This cover closes the underside of a small model servo, above which the control board lies. Datum: z from the base, x from mid-body toward the lead, in mm.

- It meets a shell of 40×20 at z 5, which has a rebate 38.4×18.4 outside, 0.65 wide and 0.9 high. The rebate stops short of the corners: it is 30.7 long on each side and 10.7 on each end.
- Four 2 mm screws enter from below at (±17.8, ±7.8) and clamp the whole case. Their heads, 3 across and 1.2 high, may not stand below z 0.
- Board from x -17.8 to 17, 16.6 wide, underside at z 3.6, corners cut back to x ±15.4, y ±5.4; parts hang down to z 2.2. The lead end needs support; the motor carries the other end.
- A soft lead grommet leaves at x 20, axis z 2.7: neck 5.2 wide, 2.7 high; inner flange 7.2 wide, 1.2 thick, starting 1.45 inside the end face. The shell presses the neck down to z 3.9.
- It must pass a 41×20.5 panel cut-out.
- Dust; 50,000 a year.

I mould it in glass-filled nylon, since the screws clamp through it and everything else can then be formed in one shot. The floor is 1.2 thick, and a 1.9 chamfer runs round the base.

The screw heads sit in corner recesses 1.4 deep, 0.2 more than their height. Columns above the recesses reach the seam at z 5, so the clamping force goes straight up and doesn't bend the floor.

Round the two columns at the lead end, ledges at z 3.6 carry the board by 0.7 inside its cut corners. At the other end the blocks stop at 3.3. The motor already fixes the board there, and a second support would strain the solder.

Tongues 0.6 thick and 0.8 high enter the shell's rebate with 0.05 play and keep dust out. The grommet's notch starts at z 1.5, which leaves 2.4 for a 2.7 neck, so it is squeezed by 0.3.

The part in CadQuery (millimetres):

```python
"""Bottom cover."""

import math
import cadquery as cq

LENGTH = 40
WIDTH = 20
CORNER_R, DRAFT = 1.1, 0.5
LOWER_SEAM = 5
SEAM_BREAK = 0.1
BASE_CHAMFER = 1.9
SCREW_INSET, RECESS_Z, RECESS_R = 2.2, 1.4, 2.1
SCREW_X, SCREW_Y = LENGTH / 2 - SCREW_INSET, WIDTH / 2 - SCREW_INSET
SCREW_SPOTS = [(i * SCREW_X, j * SCREW_Y) for i in (-1, 1) for j in (-1, 1)]
WALL, SKIRT, TONGUE_T, TONGUE_H, TONGUE_PLAY = 1.2, 0.8, 0.6, 0.8, 0.05
RIM = SKIRT + TONGUE_PLAY + TONGUE_T  # the wall under a tongue of the bottom cover
COLUMN_R = 2
SCREW_CLEAR_D = 2.2
RIB_T = 1
BOARD_Z = 3.6
LEDGE_GAP = 0.3
LEAD_Z = 2.7
COLLAR_W = 7.2
NOTCH_W = 5.2
NOTCH_H = 2.4
FLANGE_T = 1.2


def slope(degrees):
    return math.tan(math.radians(degrees))


def rounded_rect(length, width, radius):
    return cq.Sketch().rect(length, width).vertices().fillet(radius)


def case_plan(z, inset=0.0):
    """The case's outline at height z: widest at the lower seam, drafted away from it."""
    inset += abs(z - LOWER_SEAM) * slope(DRAFT)
    plan = rounded_rect(LENGTH - 2 * inset, WIDTH - 2 * inset, max(CORNER_R - inset, 0.3))
    return plan.moved(cq.Location(cq.Vector(0, 0, z)))


def tongues(foot):
    """The tongues along the four walls at the lower seam, rooted in the walls from height foot."""
    outer = SKIRT + TONGUE_PLAY
    height = LOWER_SEAM + TONGUE_H - foot
    base = cq.Workplane("XY", origin=(0, 0, foot))
    along = base.rect(2 * (SCREW_X - COLUMN_R - 0.5), WIDTH - 2 * outer).extrude(height)
    across = base.rect(LENGTH - 2 * outer, 2 * (SCREW_Y - COLUMN_R - 0.5)).extrude(height)
    inside = base.rect(LENGTH - 2 * RIM, WIDTH - 2 * RIM).extrude(height)
    return along.union(across).cut(inside)


# the notch is widest at its top
notch_z = LEAD_Z - NOTCH_H / 2
notch_lean = LOWER_SEAM * slope(DRAFT)
notch_l = 2 * WALL + 1.0
notch = (
    cq.Workplane("XY", origin=(LENGTH / 2 - 2 * WALL + notch_l / 2, 0, notch_z + LOWER_SEAM))
    .rect(notch_l + 2 * notch_lean, NOTCH_W + 2 * notch_lean)
    .extrude(-LOWER_SEAM, taper=DRAFT)
)

room = (
    cq.Workplane("XY", origin=(0, 0, LOWER_SEAM))
    .rect(LENGTH - 2 * WALL, WIDTH - 2 * WALL)
    .extrude(WALL - LOWER_SEAM, taper=DRAFT)
    .edges("<Z")
    .chamfer(WALL)
)
# corner blocks over the recesses: the board lies on two, and clears the two at the end where the motor carries it
block_r = RECESS_R + RIB_T
for r, top, ends in ((block_r, BOARD_Z, [1]), (block_r, BOARD_Z - LEDGE_GAP, [-1]), (COLUMN_R, LOWER_SEAM, [-1, 1])):
    lean = top * slope(DRAFT)
    block = (
        cq.Workplane("XY")
        .placeSketch(rounded_rect(4 * r + 2 * lean, 4 * r + 2 * lean, r + lean))
        .extrude(top, taper=DRAFT)
    )
    for i in ends:
        for j in (-1, 1):
            room = room.cut(block.translate((i * (SCREW_X + r), j * (SCREW_Y + r), 0)))

cover = (
    cq.Workplane("XY")
    .placeSketch(case_plan(LOWER_SEAM))
    .extrude(BASE_CHAMFER - LOWER_SEAM, taper=DRAFT)
    .edges(">Z")
    .chamfer(SEAM_BREAK)
)
base = cq.Workplane("XY").placeSketch(case_plan(BASE_CHAMFER), case_plan(0, BASE_CHAMFER)).loft()
cover = cover.union(base)

recess = (
    cq.Workplane("XY")
    .placeSketch(rounded_rect(4 * RECESS_R, 4 * RECESS_R, RECESS_R))
    .extrude(RECESS_Z, taper=3)
)
for i in (-1, 1):
    for j in (-1, 1):
        cover = cover.cut(recess.translate((i * (SCREW_X + RECESS_R), j * (SCREW_Y + RECESS_R), 0)))

# inside
cover = cover.cut(room).union(tongues(WALL + 0.5))
screw_h = LOWER_SEAM - RECESS_Z
screw_holes = (
    cq.Workplane("XY", origin=(0, 0, LOWER_SEAM))
    .pushPoints(SCREW_SPOTS)
    .circle(SCREW_CLEAR_D / 2 + screw_h * slope(DRAFT))
    .extrude(-screw_h, taper=DRAFT)
)
cover = cover.cut(screw_holes)

# notch for the strain relief's neck, and room for its flange
flange_l = FLANGE_T + 0.3
flange_room = (
    cq.Workplane("XY", origin=(LENGTH / 2 - RIM - flange_l / 2, 0, notch_z))
    .rect(flange_l, COLLAR_W + 0.2)
    .extrude(WALL)
)
cover = cover.cut(notch).cut(flange_room)

result = cover
```
